A toy robot of about 550 g shuffles over hard floors on four small rollers, each with two of these rings as its grip: 800,000 a year. Each ring sits on a plastic drum 8.4 mm across and 4.5 mm long, between a toothed wheel of 11.8 mm diameter and a fixed boss 0.2 mm beyond the drum's end. The axle lies 5.3 mm above the underside of the sole, which should clear the floor by more than 1 mm, and a child may lean 40 N on one roller. When the roller locks, the ring must neither slide on the floor nor turn on its drum.

Grip on a smooth floor calls for a soft material, and TPE can be injection moulded at this number without curing.

The outside is 14 mm across as moulded. On the drum the ring keeps its volume, so it grows to about √(14² + 8.4² − 7.9²) = 14.3 mm. With the axle 5.3 mm up, the ring stands about 1.8 mm below the sole, and it is about 1.2 mm proud of the toothed wheel all round, so the teeth never touch the floor.

The bore is 7.9 mm on a drum of 8.4. The ring is stretched by 0.5 / 7.9 = 6% and holds by its own tension, without glue. It can still be pushed on by hand. The width of 4.5 mm fills the drum and stays off the boss.

The 40 N spreads over two rings, 20 N each, on a wall about 3 mm thick. The TPE is to be 70 Shore A, with a modulus of about 5.5 MPa. Reckoned as a bed of separate columns, the ring then gives by (3 × 20 × 3 / (4 × 5.5 × 4.5 × √14.3))^(2/3) = 0.6 mm. That leaves about 1.2 mm under the sole and 0.6 mm under the teeth. At 40 Shore A, about 1.7 MPa, it would give 1.3 mm and the teeth would touch the floor.

The tread falls by 0.08 mm from the middle to each side. That is the draft for a mould parted on the crown. The outer edges are rounded by 0.8 mm.

The model, in build123d:

```python
"""Tyre. It is stretched over the roller's drum."""

import math
from build123d import *

TYRE_D = 14
TYRE_W = 4.5
DRUM_D = 8.4
TYRE_STRETCH = 0.5
TOP = Plane.XY


def contour(outline, grow=0.0):
    """The closed wire through an outline's corners, rounded where they give a radius, and moved outward by grow."""
    points = [Vector(p[0], p[1]) for p in outline]
    way = math.copysign(1, sum(a.cross(b).Z for a, b in zip(points, points[1:] + points[:1])))
    corners = []
    for k, p in enumerate(points):
        before, after = p - points[k - 1], points[(k + 1) % len(points)] - p
        a, b = before.normalized(), after.normalized()
        turn = math.atan2(a.cross(b).Z, a.dot(b))
        corner = p + (a + b).cross(Vector(0, 0, way)) * (grow / (1 + a.dot(b)))
        radius, lead = outline[k][2] if len(outline[k]) > 2 else 0, abs(math.tan(turn / 2))
        if radius:
            radius = max(min(radius, 0.45 * min(before.length, after.length) / lead) + grow * way * math.copysign(1, turn), 0.1)
            corners.append((corner - a * radius * lead, corner + (b - a).normalized() * radius * (1 / math.cos(turn / 2) - 1), corner + b * radius * lead))
        else:
            corners.append((corner,))
    edges = []
    for corner, following in zip(corners, corners[1:] + corners[:1]):
        if len(corner) > 1:
            edges.append(Edge.make_three_point_arc(*corner))
        edges.append(Edge.make_line(corner[-1], following[0]))
    return Wire(edges)


def turned(profile, plane=TOP):
    """A profile (along, radius) revolved about a plane's normal."""
    sketch = Plane(plane.origin, x_dir=plane.z_dir, z_dir=plane.z_dir.cross(plane.x_dir))
    return Solid.revolve(Face(sketch * contour(profile)), 360, Axis(plane.origin, plane.z_dir))


bore, half = (DRUM_D - TYRE_STRETCH) / 2, TYRE_W / 2
with BuildPart() as tyre:
    add(turned([(-half, bore), (-half, TYRE_D / 2 - 0.08, 0.8), (0, TYRE_D / 2), (half, TYRE_D / 2 - 0.08, 0.8), (half, bore)]))

result = tyre.part
```
